- Closes the opening through which a control servo goes into a drone's wing or tail. It comes off for service.
- Datum: the servo's shaft axis, x forward, y along the shaft.
- The opening in the 1 mm skin runs from x = −17.4 to 31.4 and y = −11.4 to 44.4, with 3.4 mm corners.
- Behind it, a plastic frame offers four 1.75 mm holes for 2.2 mm tapping screws, at x = −13.5 and 27.5, y = −7.5 and 40.5. The frame's face and the servo's case both lie 5 mm from the shaft axis.
- The servo's arm sticks out through this part at y = 0. It is 2 mm thick, 5 mm wide and swings 40 degrees each way.
- Airflow at up to 100 km/h, outdoors.
- Quantity: 240 a year.

A flat lid is enough, since the air presses on it with little more than 1 N. I cut it from 1 mm aluminium sheet by laser. One millimetre matches the skin, so the lid lies nearly flush, and the metal stays flat between screws that are up to 48 mm apart. It also rests on the servo's case and can take some of its heat.

The plate is 48 × 55 mm with 3 mm corners, which leaves 0.4 mm all round in the opening for paint and for bonding errors. Four 2.5 mm holes pass the 2.2 mm screws.

The arm needs a slot. At the lid's outer face, 6 mm from the shaft, a 40 degree swing carries the arm's edge to 6 × tan 40° + 2.5 / cos 40° = 8.3 mm. The slot is 24 mm long and 4 mm wide, so it clears the edge at both ends of travel and leaves 1 mm on each side of the arm. It is then tumbled and painted.

CAD program (build123d, mm):

```python
"""Servo cover. x and y run from the servo's shaft axis, but z = 0 is a face of the lid, which lies 5 to 6 mm from that axis."""

from types import SimpleNamespace as Sizes
from build123d import *

CLEAR = {2: 2.4, 2.2: 2.5, 2.5: 2.9, 3: 3.4, 4: 4.5}  # clearance holes
SERVO_BAY = Sizes(back=-17, front=31, near=-11, far=44, border=3, inset=3.5, roof=1.7)
COVER = 1


def window(u0, u1, v0, v1, radius=0, mode=Mode.SUBTRACT):
    """A rectangle between limits, in a sketch."""
    with Locations(((u0 + u1) / 2, (v0 + v1) / 2)):
        if radius:
            RectangleRounded(abs(u1 - u0), abs(v1 - v0), radius, mode=mode)
        else:
            Rectangle(abs(u1 - u0), abs(v1 - v0), mode=mode)


def rounds(d, places):
    """Round holes, in a sketch."""
    with Locations(*places):
        Circle(d / 2, mode=Mode.SUBTRACT)


COVER_SCREWS = [(x, y) for x in (SERVO_BAY.back + SERVO_BAY.inset, SERVO_BAY.front - SERVO_BAY.inset)
                for y in (SERVO_BAY.near + SERVO_BAY.inset, SERVO_BAY.far - SERVO_BAY.inset)]

with BuildPart() as cover:
    with BuildSketch():
        window(SERVO_BAY.back, SERVO_BAY.front, SERVO_BAY.near, SERVO_BAY.far, 3, Mode.ADD)
        SlotOverall(24, 4, mode=Mode.SUBTRACT)
        rounds(CLEAR[2.2], COVER_SCREWS)
    extrude(amount=COVER)

result = cover.part
```
